A bench bag sealer has a height-adjustable head. Two painted steel channels under it slide in two upright chromed tubes, and paint must not rub on metal.

- Tube: 36 x 16 mm inside, corner radius 1, 258 high. It is open at the top and stands on a leg that closes its foot.
- Channel: 34.4 wide over the paint and about 14.7 deep. Its web faces the tube's outer wide wall, so the webs of the two channels face apart.
- Clamp: an M8 stud passes through a 9 mm hole in that wall, 240 mm above the tube's foot, and through an 8.5 mm slot in the channel. It presses the web to the wall with 900 N over a 24 mm round face.
- The part must stay put as the channel moves up and down, and must not show above the tube.
- Dry, dusty room; 3,000 a year.

The channel leaves only 1.6 mm across the tube's width, so the part has to be a thin skin on three sides. It is 0.5 mm acetal sheet, laser cut and bent hot over a form. Acetal slides well on paint without grease, which would hold dust.

Outside it is 35.8 mm wide, 0.2 less than the tube. Inside, 34.8 mm leaves the painted channel 0.4 mm of play. The bends are 0.5 mm inside and 1 mm outside, so they lie in the tube's corners. The sides are 15 mm deep, in the tube's 16. The fourth wall stays bare: the head ties the channels together and their webs face apart, so each web on its liner keeps the other channel's edges off that wall, by 16 - 0.5 - 14.7 = 0.8 mm.

Under the clamp, the 24 mm face less the slot is about 250 mm², so the sheet sees 900 / 250 = 3.6 MPa, which acetal bears easily.

It stands on the leg and can't sink. The stud passes through its own 9 mm hole and stops it from rising. At 257 mm long it ends 1 mm below the tube's mouth.

The model, in CadQuery:

```python
"""Column liner. The channel slides in it; it stands on the leg, and the clamp's stud keeps it down"""

import cadquery as cq

CLEAR = {3: 3.4, 4: 4.5, 5: 5.5, 6: 6.6, 8: 9}
LEG_H = 35
FOOT_H = 15
LEG_TOP = FOOT_H + LEG_H
COLUMN_H = 258
LOCK_Z = 290
GLIDE_T = 0.5
LINER_W = 35.8
LINER_D = 15


def block(x, width, radius):
    """Block from x to the open side of the liner, with its two upright edges at x rounded."""
    return (
        cq.Workplane("XY", origin=(x, 0, 0))
        .box(LINER_D - x, width, COLUMN_H - 1, centered=(False, True, False))
        .edges("|Z and <X")
        .fillet(radius)
    )


# Bent sheet with an inside radius of GLIDE_T in each bend
liner = block(0, LINER_W, 2 * GLIDE_T).cut(block(GLIDE_T, LINER_W - 2 * GLIDE_T, GLIDE_T))

stud_hole = (
    cq.Workplane("YZ", origin=(0, 0, LOCK_Z - LEG_TOP))
    .circle(CLEAR[8] / 2)
    .extrude(GLIDE_T)
)

result = liner.cut(stud_hole)
```
